A swing table has to tell its controller that it has arrived. An inductive switch, 40 mm square, looks upward from the fixed frame at a radius of 272 mm. The turning hub's flat steel underside passes 6 mm above it. The switch is set to trip at 4 mm.

Design the piece under the hub that trips it at each end of the swing. The signal should come on 1 to 2° before the end position and stay on until the table touches its buffer, 5° past the end. It must never touch the switch; allow for 1 mm of sag and dirt. Paint mist settles on everything. There are two ends, so 300 pieces a year.

The target has to fill part of the 6 mm gap. At 4 mm thick it passes the switch at 2 mm: well inside the 4 mm trip point, with 1 mm left after sag. The bare hub at 6 mm stays outside it.

I put its centre 2.5° past the end position, halfway to the buffer. At a radius of 272 mm, a disc of 40 mm covers 20 / 272 = 4.2° to each side. Its edge reaches the switch's middle 1.7° before the end and leaves 1.7° after the buffer is touched, so the signal holds through the whole overrun.

A disc needs no turning into position when it is fitted. Mild steel gives an inductive switch its full range and welds to the hub, so the piece needs no holes. It is laser-cut from 4 mm S235 plate.

The part in build123d (millimetres):

```python
"""Sensor target."""

import math
from build123d import *

O, X, Y, Z = Vector(), Vector(1, 0, 0), Vector(0, 1, 0), Vector(0, 0, 1)
ADD, CUT = Mode.ADD, Mode.SUBTRACT
PITCH = {3: 0.5, 4: 0.7, 5: 0.8, 6: 1, 8: 1.25, 10: 1.5, 12: 1.75, 16: 2, 20: 1.5, 25: 1.5}


def square_to(at, axis):
    """The plane through a point, square to an axis."""
    return Plane(at, x_dir=Y if abs(axis.X) > 0.5 else X, z_dir=axis)


TARGET_D, TARGET_T = 40, 4  # a disc under the hub stands over the switch from each end of the swing to its buffer


def revolved(profile, at=O, axis=Z, mode=ADD):
    """Revolves (radius, height) points about an axis through a point."""
    plane = Plane(at, x_dir=square_to(at, axis).x_dir, z_dir=square_to(at, axis).x_dir.cross(axis))
    with BuildSketch(plane) as section:
        with BuildLine():
            Polyline(*profile, close=True)
        make_face()
    revolve(section.sketch, Axis(at, axis), mode=mode)


def hole_profile(h):
    r, point = h.d / 2, math.tan(math.radians(90 - h.point / 2))
    mouth = [(h.sink / 2, 0), (r, r - h.sink / 2)] if h.sink else [(r, 0)]
    if h.well:
        mouth = [(h.well[0] / 2, h.well[1]), (h.well[0] / 2, 0), (r, 0)]
    if h.kind == "tapped":
        core, deep = (h.d - PITCH[h.d]) / 2, h.depth + 2 * PITCH[h.d]
        floor = [(r, -h.depth), (core, -h.depth), (core, -deep), (0, -deep - core * point)]
    elif h.kind in ("blind", "dowel"):
        floor = [(r, -h.depth), (0, -h.depth - r * point)]
    else:
        floor = [(r, -h.depth), (0, -h.depth)]
    return [(0, mouth[0][1]), *mouth, *floor]


def drill(*patterns):
    for h in patterns:
        with BuildPart(mode=Mode.PRIVATE) as cutter:
            revolved(hole_profile(h))
        with Locations(*[square_to(p, h.out) for p in h.spots]):
            add(cutter.part, mode=CUT)


def plate(blank, t, *holes, z=0):
    with BuildPart() as piece:
        extrude(Plane.XY.offset(z) * blank, amount=t, dir=Z)
        drill(*holes)
    return piece.part


def sensor_target_blank():
    with BuildSketch() as blank:
        Circle(TARGET_D / 2)
    return blank.sketch


result = plate(sensor_target_blank(), TARGET_T)
```
